While a transformer is filled with oil, air collects at the top of its radiator. This part lets the air out when backed off two turns and seals the port when tight, without ever being taken out.

- It screws into a G1/2 port. The thread starts 3 mm below the port's face, behind a 21.5 mm mouth, and ends 18 mm down.
- The face has a recess, 27.2 mm across and 2.4 mm deep, that holds a nitrile washer, 22 x 27 x 3 mm. The steel land round it reaches out to 30 mm.
- The part must stop on that land at 40 Nm.
- Fitters carry a 10 mm hexagon key.
- Oil to 105 °C at 0.3 bar; outdoors.
- 6,000 a year.

I turn it from S235 bar, then broach the key socket and drill the cross hole. The head is 33 mm across with 1.5 mm chamfers, so its flat underside is 30 mm and covers the land. At 40 Nm the thread pulls about 9,500 N, which puts 75 MPa on that 126 mm² ring. The washer ends at 2.4 mm whatever the fitter's arm does.

A 4 mm air way runs up the shank and stops 0.5 mm below the head. A 2 mm cross hole takes it out into the relief, inside the washer's bore. Tight, the washer closes that space. Two turns lift the head 3.6 mm, well clear of the washer, and air escapes.

The shank is 14 mm long, so it never reaches the end of the thread. The relief, 18.2 mm across and 3 mm long, lets the head seat before the thread runs out. The hexagon is 6 mm deep, with 6 mm of solid steel between its pilot hole and the air way.

The model, in FreeCAD:

```python
"""Plug. The vent plug, with an air way up its shank."""

import math

import FreeCAD as App
import Part
from FreeCAD import Vector

THREAD_D = 20.955
HEAD_D = 33
HEAD = 13
HEAD_EDGE = 1.5
KEY_AF = 10  # hexagon socket
HEX_AF = KEY_AF + 0.1
KEY_DEPTH = 6
PILOT_DEPTH = 7.5  # chip room under the hexagon
SHANK = 14  # as DIN 908
TIP_CHAMFER = 1.5
RELIEF_D = 18.2
RELIEF = 3
BLEED_D = 4  # air way up the vent plug's shank
BLEED_DEPTH = SHANK - 0.5
CROSS_D = 2  # air way out under the head


def plug_shank():
    relief = Part.makeCylinder(RELIEF_D / 2, RELIEF, Vector(0, 0, -RELIEF))
    thread = Part.makeCylinder(THREAD_D / 2, SHANK - RELIEF, Vector(0, 0, -SHANK))
    tip = min(thread.Edges, key=lambda e: e.CenterOfMass.z)
    thread = thread.makeChamfer(TIP_CHAMFER, [tip])
    return relief.fuse(thread)


shank = plug_shank()
plug = Part.makeCylinder(HEAD_D / 2, HEAD)
rims = [e for e in plug.Edges if isinstance(e.Curve, Part.Circle)]
plug = plug.makeChamfer(HEAD_EDGE, rims)
plug = plug.fuse(shank).removeSplitter()

pilot = Part.makeCylinder(KEY_AF / 2, PILOT_DEPTH, Vector(0, 0, HEAD - PILOT_DEPTH))
plug = plug.cut(pilot)

corner_r = HEX_AF / 2 / math.cos(math.radians(30))
corners = [
    Vector(
        corner_r * math.cos(math.radians(60 * i)),
        corner_r * math.sin(math.radians(60 * i)),
        HEAD,
    )
    for i in range(6)
]
hexagon = Part.Face(Part.makePolygon(corners + [corners[0]]))
plug = plug.cut(hexagon.extrude(Vector(0, 0, -KEY_DEPTH)))

bleed = Part.makeCylinder(BLEED_D / 2, BLEED_DEPTH, Vector(0, 0, -SHANK))
plug = plug.cut(bleed)

cross = Part.makeCylinder(
    CROSS_D / 2, RELIEF_D, Vector(0, 0, -RELIEF / 2), Vector(0, -1, 0)
)
plug = plug.cut(cross)

result = plug
Part.show(result)
```
